This case holds the speed control of a rotating welding machine. It slides forward out of a fixed cover for service, with everything mounted on it.

- The cover closes the top, the bottom and one side. Inside it is 178 mm long, 88 mm wide and 206 mm high.
- Four button heads, 3.3 mm high and less than 12 mm across, hang from the cover's roof, 18 mm either side of the middle.
- Front: a display with a 33 × 19 mm body, a potentiometer, a rotary switch and a lamp with M10 bushes, and an M12 toggle switch.
- Rear: two M12 fuse holders and three M16 cable glands.
- Inside: a speed board, 90 × 110 mm and 32 mm deep, a resistor on a 28 mm square foot, and an earth screw.
- 115 V inside; flux dust outside.
- 40 a year.

The cover gives three sides, so the case supplies the other three: front, rear and one side wall, bent from a single 1.5 mm sheet of DC01. At 40 a year, laser cutting and a press brake need no tool of their own. It is then painted, all but a 12 mm circle round the earth screw's hole on the inside, where the earth wire needs bare metal.

The case is 205 mm high, which leaves 0.5 mm at the top and 0.5 mm at the bottom. At 206 mm, just as the cover is inside, it couldn't slide: it would have no room, and four painted faces at about 0.07 mm each take up another 0.3 mm. Of the 1 mm, paint leaves 0.7 mm to slide with.

Lips 16 mm wide run along the side wall's top and bottom, and along the upright free edges of front and rear. They stiffen the sheet, overlap the cover against dust and take its eight tapping screws in 2.7 mm holes. Reliefs at the corners let the lips bend without tearing.

The board, the resistor and the earth screw go on the side wall, so the wiring comes out with the case and is reached from the open side. Two notches in the rear wall's top edge, 14 mm wide and 4 mm deep, pass the hanging button heads as the case slides forward. The top lip ends 28 mm from the middle and misses them too. With the case home, though, the heads are well forward of the notches, which by themselves stand open and let flux dust in to the 115 V parts. So the cover's designer is asked for two blocks of foam rubber, each 15 mm wide, 5 mm high and 10 mm long, glued to the cover's roof at its rear edge, 18 mm either side of the middle. A notch's floor is at most 4.7 mm below the roof, so the block fills the notch, and it stays behind as the case slides out. Panel holes are 0.2 mm over their bushes.

The part in FreeCAD (millimetres):

```python
"""Control case."""

import FreeCAD as App
import Part
from FreeCAD import Vector

CLEAR = {3: 3.4, 4: 4.5, 5: 5.5, 6: 6.6, 8: 9, 10: 11, 12: 13.5, 16: 17.5}
AXES = {"X": Vector(1, 0, 0), "Y": Vector(0, 1, 0), "Z": Vector(0, 0, 1)}


def grid(first, second):
    return [(a, b) for a in first for b in second]


def both(size):
    return -size, size


CASE_L = 178
CASE_W = 88
CASE_H = 209
CASE_T = 1.5
CASE_LIP = 16
CASE_PLAY = 0.5  # at the top and at the bottom, for paint and for sliding in the cover
COVER_SIDE_SCREWS, COVER_TOP_SCREWS = grid((-9, 9 - CASE_L), (28, 105, 182)), [(-12, 35)]
CASE_HANGERS = grid((-140, -36), both(18))
DISPLAY_Z, DISPLAY_SCREWS, POT_AT, SELECTOR_AT, TOGGLE_AT, LAMP_AT = 163, grid(both(22), both(13)), (0, 121), (0, 73), (-23, 32), (23, 32)
FUSES_AT, GLANDS_AT, BOARD_AT, BOARD_SCREW_Z, EARTH_AT = grid(both(14), [30]), grid(both(14), [65]) + [(-14, 95)], (-105, 125), both(48), (-150, 50)
RESISTOR_AT = (-90, 35)
RESISTOR_SCREWS = [(-9, -10.5), (9, 10.5)]


def holes(d, axis, start, points):
    """Cutters for holes through one wall, which starts at this coordinate along the axis."""
    i = "XYZ".index(axis)
    return Part.makeCompound([
        Part.makeCylinder(d / 2, CASE_T, Vector(*point[:i], start, *point[i:]), AXES[axis])
        for point in points
    ])


def block(x, y, z):
    """A box between two values of each coordinate."""
    return Part.makeBox(x[1] - x[0], y[1] - y[0], z[1] - z[0], Vector(x[0], y[0], z[0]))


def rounded(box, axis, radius):
    """The box with its edges along the axis filleted."""
    edges = [e for e in box.Edges if abs(e.tangentAt(e.FirstParameter).dot(AXES[axis])) > 0.99]
    return box.makeFillet(radius, edges)


t, w, z0, z1 = CASE_T, CASE_W / 2, CASE_T + CASE_PLAY, CASE_H - CASE_T - CASE_PLAY

case = rounded(block((-CASE_L, 0), both(w), (z0, z1)), "Z", 2 * t)
case = case.cut(rounded(block((t - CASE_L, -t), both(w - t), (z0, z1)), "Z", t))
case = case.cut(block((CASE_LIP - CASE_L, -CASE_LIP), (-w, 0), (z0, z1)))
for z in (z0, z1):
    case = case.cut(block((4 - CASE_L, -4), (0, w), (z - 5, z + 5)))  # reliefs for the top and bottom lips
    for y in ((-w, 4 - w), (w - 4, w)):
        case = case.cut(block(both(CASE_L), y, (z - 2, z + 2)))  # clears the cover's bends and the punch

lips_x = (6 - CASE_L, -6)
lips = rounded(block(lips_x, (0, w), (z0, z1)), "X", 2 * t)
lips = lips.cut(rounded(block(lips_x, (0, w - t), (z0 + t, z1 - t)), "X", t))
lips = lips.cut(block(lips_x, (0, w - CASE_LIP), (z0, z1)))
case = case.fuse(lips).removeSplitter()

for y in sorted({y for _, y in CASE_HANGERS}):
    case = case.cut(block((-CASE_L, t - CASE_L), (y - 7, y + 7), (z1 - 4, z1)))  # passes the hanger screws as the case slides out forward; foam on the cover's roof fills it

# front panel
case = case.cut(holes(10.2, "X", -t, [POT_AT, SELECTOR_AT, LAMP_AT]))
case = case.cut(holes(12.2, "X", -t, [TOGGLE_AT]))
case = case.cut(block((-t, 0), both(17), (DISPLAY_Z - 10, DISPLAY_Z + 10)))
case = case.cut(holes(CLEAR[3], "X", -t, [(y, DISPLAY_Z + z) for y, z in DISPLAY_SCREWS]))

# fuses and glands
case = case.cut(holes(12.2, "X", -CASE_L, FUSES_AT))
case = case.cut(holes(16.2, "X", -CASE_L, GLANDS_AT))

# resistor, earth and board
case = case.cut(holes(CLEAR[3], "Y", w - t, [(RESISTOR_AT[0] + x, RESISTOR_AT[1] + z) for x, z in RESISTOR_SCREWS]))
case = case.cut(holes(CLEAR[4], "Y", w - t, [EARTH_AT] + [(BOARD_AT[0], BOARD_AT[1] + z) for z in BOARD_SCREW_Z]))

# cover screws
case = case.cut(holes(2.7, "Y", -w, COVER_SIDE_SCREWS))
case = case.cut(holes(2.7, "Z", z1 - t, COVER_TOP_SCREWS))
case = case.cut(holes(2.7, "Z", z0, COVER_TOP_SCREWS))

result = case.removeSplitter()
Part.show(result)
```
